This piece covers the left track of a small amphibious crawler, carries one idler and stops the lifting arm. x runs forward from the rear axle, y left from the middle, z up from the floor; mm.

- Hull: side y 38, rim z 59, pillars in to y 28.5; 3.3 locating hole at (5, 33.5).
- Lift frame: from x 93.3 forward, level with the rim; inside y 32.8 it rises to z 61 and above.
- Vertical M3 screws: x 34.5 and 67.5, y 32.5. The rear cover sits at z 61, with 5.8 sockets round them.
- Side M3 screws (x, z): (43.5, 42.3), (64.5, 42.3), (148, 40.5), (120, 52), (168, 52).
- Idler: M3 insert 4 x 6, at x 101, z 35.5, face y 49.5.
- Front cover: inside y 62; M3 screws at x 154.25 and 164.75, z 71.5.
- Track: y 47 to 63, x -21 to 214, top z 54.5.
- Below: tensioner to z 46.8 behind x 24; wheel carriers to z 36.8, and flat against y 42 above that; the hull's sprocket boss, 12 across at x 195, z 35.5, out to y 47.3.
- Arm: axis x 170, z 85; tail y 38 to 42, 19.5 long, underside 8 from the axis. Stop it at 58° against 1.5 N m. Lowered, its jaw lies at z 61.5 over x 190.5 to 220, y 42.5 to 50.
- Pond water. Two a year.

The fender has to join a deck, a side skirt, an axle seat and an arm stop, all at fixed places. Sintered PA12 makes them in one piece, and two a year would never pay for a mould. It is painted, with seats and insert holes masked.

The deck is 2 mm thick and lies 4.5 mm above the track's grousers. It slopes down at both ends to shield the track. The skirt is 4 mm thick, lies flat on the hull and takes the side screws. Its lower edge steps to clear tensioner and carriers by 0.2 mm.

An 11 mm boss brings the idler's insert out to y = 49.5. The stop's face leans at 58°, so the arm's tail meets it flat. At about 16 mm from the axis, 1.5 N m presses with some 94 N.

A peg and two screw collars locate hull and rear cover. A post behind the front cover holds its two inserts.

The model, in build123d:

```python
"""Left fender."""

import math
from functools import cache
from build123d import *

M3_CLEAR = 3.4
INSERT_D = 4
PEG_D = 3
PEG_L = 2
COLLAR_D, COLLAR_H = 5.4, 1.5  # collars round the vertical screws locate the rear cover
LEAD_IN = 0.3
LIFT_X, LIFT_Z, LIFT_RANGE = 170, 85, (0, 55)
AXLE_Z, ROAD_Z = 35.5, 19
ROAD_X = (54, 148)
MID_X = 101
HULL_Y = 38
RIM_Z = 59
STERN_X, NOSE_X = -17, 206.5
LEDGE_Y = 28.5  # inner edge of the hull's pillars, the rear cover and the deck under it
FENDER_PEG = (5, 33.5)
SIDE_Y, SKIN = 64, 2
DECK_Z, FENDER_IN_Y, SKIRT_Y = RIM_Z + SKIN, 33, 42
FENDER_SIDE = [(-31.5, 47.5), (-31.5, 53), (-19.5, DECK_Z), (208.5, DECK_Z), (219.5, 54), (219.5, 47), (217.5, 47), (217.5, 53), (208, RIM_Z), (-19, RIM_Z), (-29.5, 52), (-29.5, 47.5)]
SKIRT_FOOT_Z = 37
SKIRT_SIDE = [(STERN_X, RIM_Z), (STERN_X, 47), (24, 47), (34, SKIRT_FOOT_Z), (178, SKIRT_FOOT_Z), (186, 45), (NOSE_X, 45), (NOSE_X, RIM_Z)]
PLATE_X = 159.5
PLATE_Z = 71.5
PLATE_L = 20.5
PLATE_H = 9.5
PLATE_PITCH = 10.5
POST_Y = 55  # the fender's post for the front cover
OVERTRAVEL, STOP_TOP_Z, STOP_FRONT_X, STOP_Y = 3, 70, 180, (36, 43)  # the arm's tail meets this block 3 degrees past its range
SLEEVE_X = 83
GASKET_GAP = 1.8
BULKHEAD_T = 8.2
BULKHEAD_X = SLEEVE_X + GASKET_GAP + BULKHEAD_T
SADDLE_SCREW_X, SADDLE_SCREW_Y = (34.5, 67.5), 32.5
AXLE_BOSS_Y, AXLE_BOSS_D = 49.5, 11
AXLE_INSERT_L = 6
REAR_CARRIER_SCREWS, FRONT_CARRIER_SCREWS = [(-10.5, 23.3), (10.5, 23.3)], [(0, 21.5)]
FRAME_SCREW_X = (120, 168)
FRAME_SCREW_Z = 52
ARM_SIDE = [(-19.5, 8), (-13.5, 12.5), (18, 12.5), (86, -22), (100, -22), (102, -24), (102, -39), (99, -42), (84, -42), (37, -18), (9, -18), (0.5, -8), (-19.5, -8)]
CUT = Mode.SUBTRACT
FOOT = (Align.CENTER, Align.CENTER, Align.MIN)
FORWARD = (1, 0, 0)
LEFT = (0, 1, 0)
RIGHT = (0, -1, 0)
UP = (0, 0, 1)
DOWN = (0, 0, -1)
SIDES = (1, -1)


def outline(plane, points):
    with BuildSketch(plane) as sketch:
        Polygon(*points, align=None)
    return sketch.sketch


def pad_y(points, y0, y1, mode=Mode.ADD):
    """An outline in x, z, extruded from y0 to y1."""
    extrude(outline(Plane.XZ.offset(-y0), points), y1 - y0, dir=LEFT, mode=mode)


def block(x0, x1, y0, y1, z0, z1, mode=Mode.ADD):
    with Locations((x0, y0, z0)):
        Box(x1 - x0, y1 - y0, z1 - z0, align=Align.MIN, mode=mode)


def seat(point, axis, x_dir=None):
    """A place whose z points along the axis."""
    return Location(Plane(point, x_dir or (UP if axis[0] else FORWARD), axis))


def boss(points, axis, d, length, mode=Mode.ADD):
    with Locations(*[seat(point, axis) for point in points]):
        Cylinder(d / 2, length, align=FOOT, mode=mode)


def bore(points, axis, d, depth):
    boss(points, axis, d, depth, CUT)


def seat_bore(points, axis, d, depth):
    """A bore that takes a bush, pin or shaft, with its lead-in."""
    bore(points, axis, d, depth)
    with Locations(*[seat(point, axis) for point in points]):
        Cone(d / 2 + LEAD_IN, d / 2, LEAD_IN, align=FOOT, mode=CUT)


def insert_holes(points, axis, depth):
    seat_bore(points, axis, INSERT_D, depth)


def pegs(points, axis, length=PEG_L):
    with Locations(*[seat(point, axis) for point in points]):
        Cylinder(PEG_D / 2, length - LEAD_IN, align=FOOT)
        with Locations((0, 0, length - LEAD_IN)):
            Cone(PEG_D / 2, PEG_D / 2 - LEAD_IN, LEAD_IN, align=FOOT)


def on_y(points, y):
    return [(x, y, z) for x, z in points]


def polar(r, angle, centre=(0, 0)):
    return centre[0] + r * math.cos(math.radians(angle)), centre[1] + r * math.sin(math.radians(angle))


SADDLE_SCREWS = [(x, SADDLE_SCREW_Y) for x in SADDLE_SCREW_X]
CARRIER_SCREWS = [(x + dx, ROAD_Z + dz) for x, screws in zip(ROAD_X, (REAR_CARRIER_SCREWS, FRONT_CARRIER_SCREWS)) for dx, dz in screws]
FRAME_SCREWS = [(x, FRAME_SCREW_Z) for x in FRAME_SCREW_X]
PLATE_SCREWS = [(PLATE_X + s * PLATE_PITCH / 2, PLATE_Z) for s in SIDES]


def saddle_collars(z):
    boss([(x, y, z) for x, y in SADDLE_SCREWS], UP, COLLAR_D, COLLAR_H)


def axle_boss(x, y, z, d=AXLE_BOSS_D):
    boss([(x, y, z)], LEFT, d, AXLE_BOSS_Y - y)
    insert_holes([(x, AXLE_BOSS_Y, z)], RIGHT, AXLE_INSERT_L + 1.5)


@cache
def make_left_fender():
    angle = LIFT_RANGE[1] + OVERTRAVEL
    (x0, z0), (cos, sin) = polar(ARM_SIDE[-1][1], angle + 90, (LIFT_X, LIFT_Z)), polar(1, angle)
    stop_face = [(x0 + (z - z0) * cos / sin, z) for z in (DECK_Z, STOP_TOP_Z)]
    with BuildPart() as fender:
        pad_y(FENDER_SIDE, FENDER_IN_Y, SIDE_Y)
        block(STERN_X, BULKHEAD_X - 1, LEDGE_Y, FENDER_IN_Y, RIM_Z, DECK_Z)
        pad_y(SKIRT_SIDE, HULL_Y, SKIRT_Y)
        axle_boss(MID_X, HULL_Y, AXLE_Z)
        pad_y([*stop_face, (stop_face[1][0] + SKIN, STOP_TOP_Z), (STOP_FRONT_X, DECK_Z)], *STOP_Y)
        block(PLATE_X - PLATE_L / 2, PLATE_X + PLATE_L / 2, POST_Y, SIDE_Y - SKIN, DECK_Z, PLATE_Z + PLATE_H / 2)
        insert_holes(on_y(PLATE_SCREWS, SIDE_Y - SKIN), RIGHT, SIDE_Y - SKIN - POST_Y)
        bore(on_y(CARRIER_SCREWS + FRAME_SCREWS, HULL_Y), LEFT, M3_CLEAR, SKIRT_Y - HULL_Y)
        pegs([(*FENDER_PEG, RIM_Z)], DOWN)
        saddle_collars(DECK_Z)
        bore([(x, y, RIM_Z) for x, y in SADDLE_SCREWS], UP, M3_CLEAR, SKIN + COLLAR_H)
    return fender.part


result = make_left_fender()
```
